- Job: takes the motor's turn into a train of show gears in a wall clock.
- Motor shaft, measured from the gear's back face: 3 mm across with one flat (2.5 mm left), its end at 5 mm. Five ridges, 3.2 mm over their tops, run from 0 to 3 mm; the last 2 mm are plain.
- Mate: 36 teeth, module 1.5, 20°, at 43.5 mm centres, occupying 0 to 4 mm. Backlash about 0.3 mm between the two before paint.
- Room: another gear's tips come within 20.9 mm of this axis. A large wheel sweeps over the hub at 8.5 mm. The tray's floor is 2 mm behind.
- Fitted by thumb at the bench, with no further fastening, and to the right depth without measuring.
- 1 N mm at 4 rpm; may stall.
- Silver look, dry rooms, 20,000 a year.

At 43.5 mm from a 36-tooth mate, module 1.5 gives 22 teeth and a tip radius of 18 mm, 2.9 mm clear of the next gear. The tooth force is 1 / 16.5 = 0.06 N, so painted ABS will do.

The bore is a D, 3.1 mm across and 2.55 mm over the flat. It slips over the shaft's plain tip and lines up before the ridges, 0.1 mm larger over their tops, begin to bite. Only the ridges grip, which keeps the push within a thumb's strength, while the flat carries the torque. The bore is blind at 5 mm: the shaft's end stops the gear at its depth, and the closed front hides the shaft.

The hub ends at 6.5 mm, 2 mm under the wheel that sweeps over it. A 3 mm web inside the 4 mm rim has four 5 mm holes.

The model, in FreeCAD:

```python
"""Drive gear, on its own axis, front up.
Heights are from the clock's wall: the gear's back face, the brief's zero, is at z = 42."""

import FreeCAD as App
import Part
from FreeCAD import Vector
from math import atan, cos, hypot, pi, radians, sin, sqrt, tan

DRAFT = 1
LEAST_DRAFT = 0.6
ROOT_R = 0.7
DISC_Z = 36
MODULE, PRESSURE_ANGLE = 1.5, 20
BACKLASH = 0.2
SMALL = 22
PIERCING = (4, 5, 9)  # holes: count, diameter, radius
GEAR_Z = 42
GEAR_T = 4
WEB_T = 3
HUB_D = 8
DRIVE_HUB_TOP = 48.5
MOTOR_SHAFT_D = 3
MOTOR_FLAT = 2.5
MOTOR_SHAFT_L = 11
DRIVE_PLAY = 0.1


def cone(r, z0, z1, draft=DRAFT):
    """Round boss or hole of radius r at z0, drafted toward z1."""
    high = abs(z1 - z0)
    return Part.makeCone(
        r, r - high * tan(radians(draft)), high, Vector(0, 0, z0), Vector(0, 0, z1 - z0)
    )


def spline(points):
    curve = Part.BSplineCurve()
    curve.interpolate(points)
    return curve.toShape()


def outline(path, z, inset=0):
    """The wire along a path at height z, drawn in by inset."""
    marked = [
        (Vector(x, y, z), isinstance(item, tuple))
        for item in path
        for x, y in (item if isinstance(item, list) else [item])
    ]
    points, moved = [p for p, _ in marked], []
    for a, b, c in zip(points[-1:] + points, points, points[1:] + points):
        u, v = (b - a).normalize(), (c - b).normalize()
        moved.append(b + Vector(0, 0, 1).cross(u + v) * (inset / (1 + u.dot(v))))
    corners = [i for i, (_, corner) in enumerate(marked) if corner] + [len(marked)]
    runs = [(moved + moved)[i:j + 1] for i, j in zip(corners, corners[1:])]
    return Part.Wire(
        [Part.LineSegment(*run).toShape() if len(run) == 2 else spline(run) for run in runs]
    )


def drafted(path, z0, z1):
    """A path raised from z0 to z1 with draft."""
    inset = abs(z1 - z0) * tan(radians(DRAFT))
    return Part.makeLoft([outline(path, z0), outline(path, z1, inset)], True, True)


def involute(teeth, module=MODULE):
    pitch_r = module * teeth / 2
    base_r, root_r, tip_r = pitch_r * cos(radians(PRESSURE_ANGLE)), pitch_r - 1.25 * module, pitch_r + module

    def unwound(r):
        t = max((r / base_r) ** 2 - 1, 0) ** 0.5
        return t - atan(t)

    def point(k, side, r):
        a = 2 * pi * k / teeth + side * ((pi - BACKLASH) * module / (4 * pitch_r) + unwound(pitch_r) - unwound(r))
        return r * cos(a), r * sin(a)

    flank, path = [root_r + (tip_r - root_r) * f for f in (0.3, 0.55, 0.8)], []
    for k in range(teeth):
        path += [point(k, -1, root_r), [point(k, -1, r) for r in flank], point(k, -1, tip_r),
                 point(k, 1, tip_r), [point(k, 1, r) for r in flank[::-1]], point(k, 1, root_r)]
    return path


def pierce(count, d, r, z0, z1):
    """Moulded holes, d across at z1."""
    hole = cone(d / 2, z1, z0, LEAST_DRAFT)
    angles = [2 * pi * k / count for k in range(count)]
    return [hole.translated(Vector(r * cos(a), r * sin(a), 0)) for a in angles]


def gear_disc(teeth):
    recess = Part.makeCylinder(MODULE * (teeth - 5.5) / 2, GEAR_T - WEB_T, Vector(0, 0, GEAR_Z + WEB_T))
    return (
        drafted(involute(teeth), GEAR_Z, GEAR_Z + GEAR_T)
        .cut(recess)
        .cut(pierce(*PIERCING, GEAR_Z, GEAR_Z + GEAR_T))
    )


def flatted(d, across, z0, z1):
    """A round bar with one flat."""
    flat_y = d / 2 - across
    half = sqrt((d / 2) ** 2 - flat_y ** 2)
    start, end = Vector(half, flat_y, z0), Vector(-half, flat_y, z0)
    arc = Part.Arc(start, Vector(0, d / 2, z0), end).toShape()
    flat = Part.LineSegment(end, start).toShape()
    return Part.Face(Part.Wire([arc, flat])).extrude(Vector(0, 0, z1 - z0))


web_top = GEAR_Z + WEB_T
wheel = gear_disc(SMALL).fuse(cone(HUB_D / 2, GEAR_Z, DRIVE_HUB_TOP)).removeSplitter()

# the circles about the axis at the top of the web
roots = [
    e for e in wheel.Edges
    if hypot(e.CenterOfMass.x, e.CenterOfMass.y) < 1 and abs(e.CenterOfMass.z - web_top) < 0.1
]
wheel = wheel.makeFillet(ROOT_R, roots)
wheel = wheel.makeFillet(1, [e for e in wheel.Edges if e.CenterOfMass.z > DRIVE_HUB_TOP - 0.1])
wheel = wheel.cut(
    flatted(MOTOR_SHAFT_D + DRIVE_PLAY, MOTOR_FLAT + DRIVE_PLAY / 2, DISC_Z, DISC_Z + MOTOR_SHAFT_L)
)

result = wheel
Part.show(result)
```
